On a stacker's mast, a hydraulic ram pushes up a steel head block, and the moving mast must rise with it. Two equal links join the block to the mast's cross tie. Design the link.

Datum: the block's top face and its rear edge. The block is 64 mm deep and 144 mm wide, and the links stand 45 mm either side of its middle. The tie is a flat plate whose front face lies in line with the block's rear edge. It reaches from 48 to 168 mm above the datum.

A 16 mm bar runs across through both links, 37 mm up and 32 mm forward, and keeps the lift chains on their sheaves. The sheaves begin 77 mm from the middle. Mast weight and friction come to 3 kN for the pair. Block and tie are structural steel. 400 a year.

Each link carries only 1.5 kN, so the shape follows the joints rather than the stress. It is an upright plate, 20 mm thick, with its lower edge on the block and its rear edge against the tie.

The foot is 54 mm long on the 64 mm block, which leaves a 10 mm ledge for the weld in front. The plate is 158 mm tall and overlaps the tie by 110 mm, again with 10 mm left for a weld at the top. The front edge slopes back to a width of 20 mm, as the load passes into the tie on the way up.

A 16.2 mm hole lets the chain bar slide through both links. Bending is about 1.5 kN × 32 mm = 48 N m, which gives under 10 MPa.

S355 plate, laser-cut and drilled, welds to its neighbours without trouble. At 45 mm from the middle the plate ends 22 mm short of the sheaves.

The model, in OpenSCAD:

```openscad
// Head hanger.

$fn = 96;

MAST_Y = 797;
INNER = [102, 40, 13];
INNER_REAR = MAST_Y - INNER[0] / 2;
RAM_UP = 78;
RAM_Y = 778;
SHEAVE_Z = 1399 + RAM_UP;
HEAD_HIGH = 35;
HEAD_TIE_Z = SHEAVE_Z + 83;
HEAD_TIE_H = 120;
KEEPER_D = 16;
KEEPER_Z = 72;
CHEEK_T = 20;

HEAD_DEPTH = 2 * (RAM_Y - INNER_REAR);

top = HEAD_TIE_Z + HEAD_TIE_H - SHEAVE_Z - HEAD_HIGH;

module hanger() {
    rotate([90, 0, 90])
        linear_extrude(CHEEK_T, center = true)
            difference() {
                polygon([
                    [0, 0],
                    [HEAD_DEPTH - 10, 0],
                    [HEAD_DEPTH - 10, 30],
                    [20, top - 10],
                    [0, top - 10]
                ]);
                translate([RAM_Y - INNER_REAR, KEEPER_Z - HEAD_HIGH])
                    circle(d = KEEPER_D + 0.2);
            }
}

hanger();
```
